Design the load-carrying half of a right crank arm. Datum: spindle axis, z = 0 at the chainring's seat, outboard positive, x toward the pedal.

- Spindle: 29 mm, eight flutes of 4.5 mm radius, 2 mm deep, from z = 3 to its end at 11.5. Its 20 mm bolt clamps the arm there; head and washer are 23.5 mm across, 4 mm high together. A 25 x 1 mm puller must fit.
- Chainring: ten-lobed bore, 42 mm, same flute size, 3.5 mm thick; its lockring (1.375 inch x 24) reaches z = 1.3. Beyond 69 mm radius the ring stands out to z = 5.8.
- Pedal: 9/16 inch x 20, x = 172.5, face at z = 29.
- Glued cover: outline radius 20 mm at hub, 17 mm at pedal. Seam at z = 13 to x = 23, rising to 23.5 at x = 106, with bends of 100 and 400 mm radius. Its tongue, 1.9 x 3 mm, runs 1.3 mm inside the flanks, from x = 16.1 to 161.9, with 12.9 mm outer corner radii. Its holes are 29.3 and 19.3 mm.

Load: 1,800 N, 65 mm outboard of the pedal face, arm at 45 degrees. Light; 20,000 yearly.

The offset load twists the arm with about 92 N m, so I shape this half as a trough that the cover closes into a box: 3 mm skin, 4.2 mm walls. It is forged in 7075 and milled. Solid eyes, 29 and 19 mm across, rise through the cover, so bolt and pedal pull on this piece and not on glue. The groove leaves 0.15 mm round the tongue.

The back face rises from x = 20 and passes the chainring's large row with at least 3 mm to spare. At the pedal the arm is 14 mm deep and leaves 12 mm of thread.

In the hub a 2.5 mm web seats on the spindle's end, with the puller's thread outside it. The lockring's thread takes the hub up to z = 4, so the spindle's lobes engage over only 7.5 mm: about 136 MPa on projected area at 220 N m. This is the spot to watch in fatigue.

The chainring's boss is 3.3 mm high, 0.2 mm less than the ring, so the lockring clamps the ring. A 47 mm flange widens the seat.

The part in FreeCAD (millimetres):

```python
"""Right arm body."""

import FreeCAD as App
import Part
from FreeCAD import Vector
from math import acos, atan2, cos, hypot, pi, radians, sin, sqrt, tan

IN = 25.4
ARM_LENGTH = 172.5
HUB_R, TIP_R = 20, 17
HUB_T, TIP_T = 19, 14
SHOULDER_R, SHOULDER_H = 10, 5
BULGE = SHOULDER_R - sqrt(SHOULDER_H * (2 * SHOULDER_R - SHOULDER_H))  # what the flank cuts off the shoulder
SWEEP = 10.5
HEEL_X = {"seam": 23, "inner": 20}
KNEE_X, KNEE_LAG = 100, 6  # seam and inner face level out later than the outer face
HEEL_R, KNEE_R = 100, 400
COVER_T = 6
WALL, SKIN = 4.2, 3
POCKET_X, POCKET_CORNER, POCKET_R = (19, 159), 10, 5
TONGUE, TONGUE_H = (1, 2.9), 3  # its flanks, from the pocket's wall
BOND = 0.15  # structural epoxy
BOSS_D, BOSS_SINK = {0: 29, ARM_LENGTH: 19}, 0.5  # the solid eyes, by their x
PEDAL_D = 9 / 16 * IN
PEDAL_RELIEF_D, PEDAL_RELIEF_H = 15, 1.5
PULLER_D = 25
EYE_DEPTH, WEB_T, WEB_BORE = 5, 2.5, 20.5  # the web that the bolt clamps
SOCKET_Z = HUB_T - EYE_DEPTH - WEB_T
FLANGE_D, FLANGE_T, FLANGE_FILLET, FLANGE_FLARE = 47, 1.5, 3, 20
RING_BOSS_H, LOCK_BORE_Z = 3.3, 4
LOCK_THREAD = 1.375 * IN
SPINDLE_SPLINE = (29, 8, 4.5, 2)  # an arm seats every 45 degrees
RING_SPLINE = (42, 10, 4.5, 2)
LOBE_R = 3
RING_PLAY = 0.05
CHAMFER = 0.5
FAR = 60  # beyond any piece's thickness


def half_width(x):
    return HUB_R + (TIP_R - HUB_R) * x / ARM_LENGTH


def arc(x, y, r, start, end):
    """Arc about (x, y) between two angles."""
    points = [Vector(x + r * cos(a), y + r * sin(a), 0) for a in (start, (start + end) / 2, end)]
    return Part.Arc(*points).toShape()


def outline(arcs):
    """Face bounded by the arcs and the straight lines from each to the next."""
    edges = []
    for this, following in zip(arcs, arcs[1:] + arcs[:1]):
        line = Part.LineSegment(this.Vertexes[-1].Point, following.Vertexes[0].Point)
        edges += [this, line.toShape()]
    return Part.Face(Part.Wire(edges))


def arm_plan(grow=0):
    """The arm's tapered outline with round ends."""
    touch = acos((HUB_R - TIP_R) / ARM_LENGTH)
    return outline([
        arc(0, 0, HUB_R + grow, touch, 2 * pi - touch),
        arc(ARM_LENGTH, 0, TIP_R + grow, -touch, touch),
    ])


def pocket_plan(grow=0):
    near, end = POCKET_X[0] + POCKET_CORNER, POCKET_X[1] - POCKET_CORNER
    inset = POCKET_CORNER * hypot(1, (HUB_R - TIP_R) / ARM_LENGTH)  # the corner radius, measured across the arm
    flank = atan2(ARM_LENGTH, HUB_R - TIP_R)  # the direction that the long side faces
    corners = [
        (near, -1, pi, 2 * pi - flank),
        (end, -1, -flank, 0),
        (end, 1, 0, flank),
        (near, 1, flank, pi),
    ]
    return outline([
        arc(x, way * (half_width(x) - WALL - inset), POCKET_CORNER + grow, a, b)
        for x, way, a, b in corners
    ])


def bends(face, lift=0):
    """Heel and knee (x, z) of the seam or the inner face."""
    hub, tip = {"seam": (COVER_T, COVER_T), "inner": (HUB_T, TIP_T)}[face]
    return (HEEL_X[face], HUB_T - hub + lift), (KNEE_X + KNEE_LAG, HUB_T + SWEEP - tip + lift)


def sweep_line(face, lift=0):
    """A face in side view: level, rising, level again."""
    heel, knee = bends(face, lift)
    slope = atan2(knee[1] - heel[1], knee[0] - heel[0])
    h, k = HEEL_R * tan(slope / 2), KNEE_R * tan(slope / 2)  # from each bend to the ends of its arc
    across, sag = sin(slope / 2), 1 - cos(slope / 2)
    p = [
        Vector(x, -FAR, z)
        for x, z in (
            (-FAR, heel[1]),
            (heel[0] - h, heel[1]),
            (heel[0] - h + HEEL_R * across, heel[1] + HEEL_R * sag),
            (heel[0] + h * cos(slope), heel[1] + h * sin(slope)),
            (knee[0] - k * cos(slope), knee[1] - k * sin(slope)),
            (knee[0] + k - KNEE_R * across, knee[1] - KNEE_R * sag),
            (knee[0] + k, knee[1]),
            (ARM_LENGTH + FAR, knee[1]),
        )
    ]
    curves = [
        Part.LineSegment(p[0], p[1]),
        Part.Arc(p[1], p[2], p[3]),
        Part.LineSegment(p[3], p[4]),
        Part.Arc(p[4], p[5], p[6]),
        Part.LineSegment(p[6], p[7]),
    ]
    return [c.toShape() for c in curves]


def slab(plan, line, way, radius=0):
    """All of the plan that lies above (1) or below (-1) a sweep line, with that edge rounded."""
    rest = Part.makePolygon([
        line[-1].Vertexes[-1].Point,
        Vector(ARM_LENGTH + FAR, -FAR, way * FAR),
        Vector(-FAR, -FAR, way * FAR),
        line[0].Vertexes[0].Point,
    ])
    side_view = Part.Face(Part.Wire(line + rest.Edges))
    column = plan.translated(Vector(0, 0, -2 * FAR)).extrude(Vector(0, 0, 4 * FAR))
    part = side_view.extrude(Vector(0, 2 * FAR, 0)).common(column)
    if radius:
        rim = [
            e for e in part.Edges
            if e.BoundBox.XLength > 0.01 and all(abs(v.Z) < FAR - 1 for v in e.Vertexes)
        ]
        part = part.makeFillet(radius, rim)
    return part


def spline(d, flutes, flute_r, depth, play=0):
    rim, hollow, lobe = d / 2 - play, flute_r + play, LOBE_R - play
    flute_x = d / 2 - depth + flute_r
    # centre of the rounding between a flute and the rim
    reach = rim - lobe
    turn = acos((flute_x**2 + reach**2 - (hollow + lobe) ** 2) / (2 * flute_x * reach))
    x, y = reach * cos(turn), reach * sin(turn)
    lean = atan2(-y, flute_x - x)  # from there to the flute's centre
    pitch = 2 * pi / flutes
    tooth = [
        arc(x, -y, lobe, -turn, -lean),
        arc(flute_x, 0, hollow, pi - lean, pi + lean),
        arc(x, y, lobe, lean, turn),
        arc(0, 0, rim, turn, pitch - turn),
    ]
    edges = [e.rotated(Vector(), Vector(0, 0, 1), i * 360 / flutes) for i in range(flutes) for e in tooth]
    return Part.Face(Part.Wire(edges))


def ring_boss():
    """Flange and spline that carry the chainring on the right arm."""
    foot = App.BoundBox(
        -HUB_R - 1, -HUB_R - 1, FLANGE_T - 1,
        ARM_LENGTH + TIP_R + 1, HUB_R + 1, FLANGE_T + 1,
    )
    flange = arm_plan(2 * FLANGE_FILLET).extrude(Vector(0, 0, FLANGE_T))
    flange = flange.fuse(arm_plan().extrude(Vector(0, 0, HUB_T / 2))).removeSplitter()
    flange = flange.makeFillet(FLANGE_FILLET, [e for e in flange.Edges if foot.isInside(e.BoundBox)])
    flare = HUB_T * tan(radians(FLANGE_FLARE))
    flange = flange.common(Part.makeCone(FLANGE_D / 2, FLANGE_D / 2 + flare, HUB_T))
    return flange.fuse(spline(*RING_SPLINE, RING_PLAY).extrude(Vector(0, 0, -RING_BOSS_H))).removeSplitter()


body = slab(arm_plan(BULGE), sweep_line("inner"), 1, SHOULDER_R)
body = body.common(slab(arm_plan(), sweep_line("seam", -BOND), -1))

outer, inner = (
    slab(pocket_plan(grow), sweep_line("seam", -BOND - TONGUE_H), 1)
    for grow in (TONGUE[1] + BOND, TONGUE[0] - BOND)
)
body = body.cut(outer.cut(inner))

body = body.fuse(ring_boss()).removeSplitter()
body = body.cut(Part.makeCylinder(LOCK_THREAD / 2, FAR, Vector(0, 0, LOCK_BORE_Z - FAR)))

body = body.cut(slab(pocket_plan(), sweep_line("inner", SKIN), 1, POCKET_R))

for (x, d), rise in zip(BOSS_D.items(), (0, SWEEP)):
    top = Vector(x, 0, HUB_T + rise - BOSS_SINK)
    boss = Part.makeCylinder(d / 2, COVER_T + BOND + TONGUE_H - BOSS_SINK, top, Vector(0, 0, -1))
    body = body.fuse(boss).removeSplitter()

socket = spline(*SPINDLE_SPLINE).translated(Vector(0, 0, SOCKET_Z))
body = body.cut(socket.extrude(Vector(0, 0, -FAR)))

eye, down = Vector(0, 0, HUB_T - BOSS_SINK), Vector(0, 0, -1)
body = body.cut(Part.makeCylinder(PULLER_D / 2, EYE_DEPTH - BOSS_SINK, eye, down))
body = body.cut(Part.makeCone(PULLER_D / 2 + CHAMFER, PULLER_D / 2, CHAMFER, eye, down))
body = body.cut(Part.makeCylinder(WEB_BORE / 2, FAR, eye, down))

pedal = Vector(ARM_LENGTH, 0, HUB_T + SWEEP - TIP_T)
body = body.cut(Part.makeCylinder(PEDAL_D / 2, FAR, pedal))
body = body.cut(Part.makeCylinder(PEDAL_RELIEF_D / 2, PEDAL_RELIEF_H, pedal))

result = body.removeSplitter()
Part.show(result)
```
